The upright ram of a five-axis router ends in a flat seat for the turning head. This part is that seat. Coordinates are from the turning axis, x right and y back.

- Above it: a welded tube, 200 x 300 mm outside. Behind both, with its front face at y = 150, a plate that reaches down to 10 mm above the seat.
- Below it: the head, held by M10 screws at (±108, ±55) and (±45, -112), which reach in 20 mm, and by 10 mm dowels at (±120, 0).
- The head's drive passes up through it. It is 140 mm in diameter about the axis, and behind that 166 mm wide to y = 82, narrowing to 80 mm at y = 128.
- A sheet cover, 276 mm wide inside and with 70 mm bevels at its front corners, is screwed to its sides with M6. The inside of its front lies at y = -190.
- Peak turning torque: 568 N m.

The seat must be flat and square to the ram. 40 a year.

The torque passes through the two dowels, 240 mm apart: 568 / 0.24 = 2.4 kN each, or 30 MPa in a 10 mm pin. The screws only have to clamp.

They need 20 mm of thread, so I start from 25 mm S235 plate. It is laser-cut and welded to tube and back plate. After stress relief 0.5 mm is ground off the seat, which leaves 24.5 mm and makes it flat and square to the finished ram. The holes are drilled last, and the two for the dowels are reamed to 10 H7, as a drilled hole would leave them play.

The outline fills the cover: 276 mm wide, 337 deep, with the same 70 mm bevels. Two M6 threads in each side, 12 mm deep, hold the sheet.

The opening is 180 x 207 mm with 55 mm corners. It clears the round drive by 5 mm at the front, and the wider part by 7 mm at each side and 4 mm at the back. Between the opening and the outer screws 13 mm of steel remains.

The model, in CadQuery:

```python
"""Ram flange."""

import cadquery as cq


def pm(size, middle=0):
    return middle - size, middle + size


def grid(us, vs):
    return [(u, v) for u in us for v in vs]


def mirrored(half):
    return [*half, *[(-u, v) for u, v in reversed(half)]]


GRIND = 0.5  # ground off the seat after welding
THICK = 25
JOINT_T = THICK - GRIND
RAM_TUBE = (200, 300, 6)
RAM_FRONT = RAM_TUBE[1] / 2
COVER_W = 280
COVER_FRONT = -192
COVER_BEVEL = 70
COVER_T = 2
COVER_SCREW_YS, COVER_SCREW_Z = (-90, 40), 12
NECK_BOLTS, NECK_DOWELS = grid(pm(108), pm(55)) + grid(pm(45), [-112]), grid(pm(120), [0])


def rounded(height, us, vs, radius):
    """A rectangle with round corners, extruded upwards."""
    return (
        cq.Workplane("XY")
        .center(sum(us) / 2, sum(vs) / 2)
        .rect(us[1] - us[0], vs[1] - vs[0])
        .extrude(height)
        .edges("|Z")
        .fillet(radius)
    )


def ram_former(height, screw_z):
    """A level plate that fills the cover and takes its screws."""
    side, front = COVER_W / 2 - COVER_T, COVER_FRONT + 5
    outline = mirrored([(side - COVER_BEVEL, front), (side, front + COVER_BEVEL), (side, RAM_FRONT)])
    former = cq.Workplane("XY").polyline(outline).close().extrude(height)
    for x, depth in ((-side, 12), (side, -12)):
        screws = (
            cq.Workplane("YZ", origin=(x, 0, 0))
            .pushPoints(grid(COVER_SCREW_YS, [screw_z]))
            .circle(6 / 2)
            .extrude(depth)
        )
        former = former.cut(screws)
    return former


flange = ram_former(JOINT_T, COVER_SCREW_Z)
flange = flange.cut(rounded(JOINT_T, pm(90), (-75, 132), 55))  # the head's drive passes through
flange = flange.cut(
    cq.Workplane("XY").pushPoints(NECK_BOLTS + NECK_DOWELS).circle(10 / 2).extrude(JOINT_T)
)

result = flange
```
